- End fitting of a robot's forearm rod. It joins the rod's tube to the cranked eye at the wrist, and must come apart there for service.
- Datum: the eye's end face, square to the rod. In it is a 16 mm bore, 11 deep, and an M12 screw comes through on the same axis, reaching 15 mm beyond the face.
- The tube is stainless, 20 mm outside and 14 inside. Its end is 155 mm from the face, and the joint to it is permanent.
- A fitter must be able to hold the rod while the screw is tightened.
- Load: 2 kN in a crash, acting 12.5 mm off the axis.
- 80 a year, in a dry hall.

To give the fitter a hold, I start from hexagon bar and leave 18 mm of it, 25 across flats. The rest is turned down. The steel is 304, as it is welded to a stainless tube.

From the eye outward, a 10 mm pilot of 15.96 centres the joint. A plain 22 mm sleeve of 127 mm follows, then the hexagon, and a 10 mm collar of 20 that matches the tube for an even weld. A 13.8 mm spigot, 20 long, lines up the tube.

The M12 thread starts in the pilot's end and is 28 deep, so the screw engages over 25 mm. The 22 mm sleeve leaves 5 mm of wall round it. Outside the tube, the collar is the smallest solid section: 25 Nm over 785 mm³, with the pull, makes about 38 MPa in a crash.

The model, in OpenSCAD:

```openscad
// Long plug.

$fn = 96;
eps = 0.01;

LEAD_IN = 0.5;
RUN = 0.04;  // taken off a shaft that slides
PITCH = 1.75;  // M12
CORE = 10.2;
LUG_PILOT = 16;
LUG_PILOT_L = 10;
TUBE_D = 20;
FORE_WALL = 3;  // of the forearms, whose welds see a range of 35 MPa in a loaded cycle
TUBE_SPIGOT = 20;
PLUG_HEX = 25;
PLUG_HEX_L = 18;
PLUG_COLLAR = 10;
PLUG_THREAD = 28;
LONG_D = 22;  // sleeve of the right forearm's plug
LONG_L = 127;

FORE_SPIGOT = TUBE_D - 2 * FORE_WALL - 0.2;
sleeve = LONG_L;
shoulder = sleeve + PLUG_HEX_L;
end = shoulder + PLUG_COLLAR + TUBE_SPIGOT;

module shaft() {
    pilot_r = (LUG_PILOT - RUN) / 2;
    spigot_r = FORE_SPIGOT / 2;
    rotate_extrude()
        polygon([
            [0, -LUG_PILOT_L],
            [pilot_r - LEAD_IN, -LUG_PILOT_L],
            [pilot_r, -LUG_PILOT_L + LEAD_IN],
            [pilot_r, 0],
            [LONG_D / 2, 0],
            [LONG_D / 2, shoulder],
            [TUBE_D / 2, shoulder],
            [TUBE_D / 2, shoulder + PLUG_COLLAR],
            [spigot_r, shoulder + PLUG_COLLAR],
            [spigot_r, end - LEAD_IN],
            [spigot_r - LEAD_IN, end],
            [0, end]
        ]);
}

module hexagon() {
    translate([0, 0, sleeve])
        cylinder(r = PLUG_HEX / 2 / cos(30), h = PLUG_HEX_L, $fn = 6);
}

// A blind thread, drilled three pitches deeper, upward from the origin.
module tapped(m, depth) {
    translate([0, 0, -eps])
        cylinder(d = m, h = depth + eps);
    translate([0, 0, -eps])
        cylinder(d = CORE, h = depth + 3 * PITCH + eps);
}

difference() {
    union() {
        shaft();
        hexagon();
    }
    translate([0, 0, -LUG_PILOT_L])
        tapped(12, PLUG_THREAD);
}
```
